Compressed air, clean and dry at up to 5 bar, enters a plastic bar through this part, which also carries the flow valve. Distances count outward from the housing's end face.

- Duct: a reamed seat 11.5 mm in diameter and 13 mm deep, its mouth countersunk to 12.5 mm. The part must seal here and be removable.
- Earth plate, 0 to 1.5 mm: a hexagonal opening, 15.35 mm across flats, to take the valve's tightening torque.
- Cap: inner wall at 8.5 mm, outer face at 10.5 mm, with a 14.6 mm hole. Only the cap keeps the part in.
- Valve: male R1/8 (ISO 7-1), fitted with sealant, its end at 3.5 mm.

The part must be earthed by a soldered wire. The air pushes it outward with 52 N. We build 3,000 bars a year.

A valve thread, a solder joint and an earth connection all point to metal. C360 brass turns freely and solders; it is cut from 15 mm hexagon bar and nickel-plated.

The bar's own flats fit the earth plate, so no milling is needed. The hexagon reaches 8.3 mm out and stops 0.2 mm short of the cap's wall. Its corners are wider than the cap's 14.6 mm hole, so the cap holds it against the 52 N. A 14 mm round nose enters the hole by 1 mm.

The spigot is 11.4 mm in diameter and 12 mm long, with a 0.5 mm lead-in chamfer. Its groove, 9.1 mm in diameter and 2 mm wide, takes a 9 x 1.5 O-ring squeezed by (1.5 - 1.2) / 1.5 = 20%.

The Rp1/8 thread is cut 10.5 mm deep from the nose, and the valve uses 6 mm of it. A 5 mm bore carries the air on and leaves 2 mm of brass under the O-ring groove.

CAD program (CadQuery, mm):

```python
"""Inlet plug. An O-ring seals it, the earth plate holds its hexagon, and the cap keeps it in."""

import math

import cadquery as cq

WALL = 2
PLAY = 0.2
CAP_DEPTH = 9
PLATE_T = 1.5  # earth plate under the inlet cap
PLUG_SEAT = 11.5
PLUG_D, PLUG_L, PLUG_HEAD = PLUG_SEAT - 0.1, 12, CAP_DEPTH - WALL - PLAY
PLUG_HEX = 15
PLUG_NOSE_D = 14
PLUG_NOSE = 1.2
PLUG_BORE = 5
GLAND_D, GLAND_W, GLAND_Z = 9.1, 2, -8  # squeezes a 9 x 1.5 O-ring by 20%
PIPE_D = 9.73
PIPE_L = 10.5
PIPE_CORE, PIPE_CORE_L = 8.6, 12.5


def tube(bore, d, length):
    return cq.Workplane().circle(d / 2).circle(bore / 2).extrude(length)


head = PLUG_HEAD + PLATE_T
plug = (
    cq.Workplane()
    .polygon(6, PLUG_HEX / math.cos(math.radians(30)))
    .extrude(head)
    .faces(">Z").workplane()
    .circle(PLUG_NOSE_D / 2)
    .extrude(PLUG_NOSE)
    .faces("<Z").workplane()
    .circle(PLUG_D / 2)
    .extrude(PLUG_L)
    .faces("<Z").edges()
    .chamfer(0.5)
    .cut(tube(GLAND_D, PLUG_SEAT, GLAND_W).translate((0, 0, GLAND_Z - GLAND_W)))
    .faces(">Z").workplane()
    .hole(PLUG_BORE)
    .faces(">Z").workplane()
    .hole(PIPE_CORE, PIPE_CORE_L)
    .faces(">Z").workplane()
    .hole(PIPE_D, PIPE_L)
)

result = plug
```
